This cover keeps rain (IP44) off the flight electronics on the flat deck of a drone. Heights are from the deck, x and y from the cover's centre, front toward -y.
- Contents lie within 53 mm of the centre in x and 104 in y. With their leads they reach 25 high.
- A battery rack passes over at 37.
- A 2 mm sponge strip is stuck to the deck, 127 x 223 outside and 4 wide. It seals at 1.4.
- M3 threads in the deck: x = -45 and 15, at y = -116 and 116.
- Two M4 button-head screws stand in the deck at x = 65.8, y = -100 and 100. Their heads are 7.6 across and 2.2 high.
- Cables leave over the sponge. Toward +x: three of 1.8 mm at y = -19, -11, -3. Toward -x: 4 mm at y = 14, 2.4 mm at y = -34.
- A service socket at the front is reached through a separate hatch. Its spigot, 91.8 x 10.8, is centred 15 high; its two 2.2 mm screws stand at x = -54 and 54, 11 high.
- Yearly need: 60.

Rim, feet, cable notches and screw bosses all belong to one thin shell, which suits sintered PA12 and needs no tool for 60 pieces. The shell is 122 x 222. On a strip 127 wide it would be 126, but the heads of the two M4 screws reach in to x = 62.0, which is 1.5 mm into such a strip and 1 mm under such a wall, so the strip couldn't lie flat and seal properly there. The strip's designer is therefore asked to make it 123 x 223 outside, still 4 wide. The strip then clears the heads by 0.5 and the shell clears them by 1, and the 2 mm wall lands on the strip all round. Inside, the wall stands 6 off the contents. The shell is 34 high with a 1.6 mm roof, which leaves 3 mm under the rack and over 7 above the leads.

Four feet outside the end walls stand directly on the deck, while the rim stops 1.4 above it. Tightening the screws therefore can't crush the seal further.

Each notch is 0.4 wider than its cable and reaches that much above it, with the cable lying on the free sponge. The cable nearly fills its notch, and a little sealant does the rest.

The front wall has a 92 x 11 opening for the hatch's spigot. Beside it, two 6 mm bosses reach inward, because 2 mm of wall is too little for the screws' thread.

The model, in build123d:

```python
"""Case. Cover of the flight controller, the computer and the modem. Its feet stand on the deck, its rim on the gasket, and each cable fills its notch."""

import math
from build123d import *

CLEAR = {2.2: 2.5, 2.5: 2.9, 3: 3.4, 4: 4.5}  # clearance holes
PILOT = {2.2: 1.75, 2.9: 2.3}  # for thread-forming screws
WALL = 2
CASE_X, CASE_W, CASE_L, CASE_H, CASE_R = 15, 122, 222, 34, 4  # CASE_W: wall and sponge clear the heads of the deck's M4 screws
HATCH_Z = 15
HATCH_SCREWS = [(-54, 11), (54, 11)]
HATCH_OPENING = (92, 11)
CASE_FEET = [(x, y) for x in (-30, 30) for y in (-116, 116)]
FOOT_T = 4.5  # height of the feet
COAX_D, GNSS_CABLE_D, RECEIVER_LEAD_D, NOTCH_PLAY = 1.8, 4, 2.4, 0.4
CASE_NOTCHES = [(1, -19, COAX_D), (1, -11, COAX_D), (1, -3, COAX_D), (-1, 14, GNSS_CABLE_D), (-1, -34, RECEIVER_LEAD_D)]  # side, y, cable
GASKET_T, GASKET = 2, 1.4  # sponge, free and squeezed
CUT = Mode.SUBTRACT
LOW = (Align.CENTER, Align.CENTER, Align.MIN)
X, Y, Z = Vector(1, 0, 0), Vector(0, 1, 0), Vector(0, 0, 1)


def at(origin, z=Z, x=None):
    """A place, with its z axis and, if it matters, its x axis."""
    return Location(Plane(origin=origin, x_dir=x, z_dir=z))


def block(x0, x1, y0, y1, z0, z1, mode=Mode.ADD):
    with Locations(((x0 + x1) / 2, (y0 + y1) / 2, (z0 + z1) / 2)):
        Box(abs(x1 - x0), abs(y1 - y0), abs(z1 - z0), mode=mode)


def rod(d, start, way, length, mode=Mode.ADD):
    with Locations(at(start, way)):
        Cylinder(d / 2, length, align=LOW, mode=mode)


def hole(d, start, way, depth, lead_in=0.0):
    rod(d, start, way, depth, CUT)
    if lead_in:
        with Locations(at(start, way)):
            Cone(d / 2 + lead_in, d / 2, lead_in, align=LOW, mode=CUT)


def shifted(points, by):
    return [(x + by[0], y + by[1]) for x, y in points]


HATCH_PLANE = Plane(origin=(0, -CASE_L / 2, HATCH_Z), x_dir=X, z_dir=-Y)

with BuildPart() as part:
    with BuildSketch(Plane.XY.offset(GASKET)):
        RectangleRounded(CASE_W, CASE_L, CASE_R)
    extrude(amount=CASE_H - GASKET)
    fillet(part.faces().sort_by(Axis.Z)[-1].edges(), 2)
    with BuildSketch():
        RectangleRounded(CASE_W - 2 * WALL, CASE_L - 2 * WALL, CASE_R - WALL)
    extrude(amount=CASE_H - 1.6, mode=CUT)
    for x, y in shifted(CASE_FEET, (-CASE_X, 0)):
        rod(7, (x, y, 0), Z, FOOT_T)
        block(x - 3.5, x + 3.5, y, math.copysign(CASE_L / 2 - 1, y), GASKET, FOOT_T)
        hole(CLEAR[3], (x, y, 0), Z, FOOT_T)
    for side, y, d in CASE_NOTCHES:
        with BuildSketch(Plane.YZ.offset(side * CASE_W / 2)):
            with Locations((y, 0)):
                SlotOverall(2 * (GASKET_T + d + NOTCH_PLAY), d + NOTCH_PLAY, rotation=90)
        extrude(amount=WALL + 1, both=True, mode=CUT)
    with BuildSketch(HATCH_PLANE):
        RectangleRounded(*HATCH_OPENING, 3)
    extrude(amount=-WALL, mode=CUT)
    for x, z in HATCH_SCREWS:
        rod(6, (x, -CASE_L / 2, z), Y, 6.5)
        hole(PILOT[2.2], (x, -CASE_L / 2, z), Y, 5)

result = part.part
```
